A robot's power board, 160 x 190 mm and up to 1 kg with its fuses and plugs, has to hang inside the hull clear of the floor, which takes knocks from stones. From the board's centre, its M3 screw holes lie at x = -75, 0 and 75 and y = -90, 0 and 90, and four M4 posts come down from above at x = ±85, y = ±84. The hull's walls stand at x = ±92, the solder side needs 6 mm of air, and 30 are needed a year.

The board needs a flat carrier that reaches four posts just outside its long edges. I laser-cut it from 3 mm 5052 sheet, which is soft enough for self-clinching standoffs; these stand 7 mm above the sheet, which gives the board its air.

The plate is 164 x 194. Only four small ears go further out, to x = ±91, because the posts stand there and the walls leave no more than 1 mm beyond. Nine 4.2 mm holes take the standoffs and are reamed after cutting, since a clinched fit needs a true hole. The middle row supports the board where plugs are pushed in. Four windows of 44 x 58 save about 80 g, and leave a cross some 30 mm wide under the middle standoffs.

The model, in CadQuery:

```python
"""Board shelf."""

import math
import cadquery as cq

SHELF = (164, 194, 3)
SHELF_POSTS = [(x, y) for x in (-85, 85) for y in (-84, 84)]
BOARD_SCREWS = [(x, y) for x in (-75, 0, 75) for y in (-90, 0, 90)]
CLEAR = {3: 3.4, 4: 4.5, 5: 5.5, 6: 6.6, 8: 9}


def oblongs(width, height, radius, points, thick):
    """Plates with rounded corners, standing on the XY plane."""
    return (
        cq.Workplane("XY")
        .pushPoints(points)
        .rect(width, height)
        .extrude(thick)
        .edges("|Z")
        .fillet(radius)
    )


width, length, thick = SHELF
ears = oblongs(22, 14, 4, [(x - math.copysign(5, x), y) for x, y in SHELF_POSTS], thick)
windows = oblongs(44, 58, 8, [(x, y) for x in (-37, 37) for y in (-43, 43)], thick)

# it hangs from the four posts, so that no blow on the floor reaches the board
part = oblongs(width, length, 3, [(0, 0)], thick).union(ears).cut(windows)
part = (
    part.faces(">Z")
    .workplane(origin=(0, 0, 0))
    .pushPoints(BOARD_SCREWS)
    .hole(4.2)  # self-clinching standoffs
    .faces(">Z")
    .workplane(origin=(0, 0, 0))
    .pushPoints(SHELF_POSTS)
    .hole(CLEAR[4])
)

result = part
```
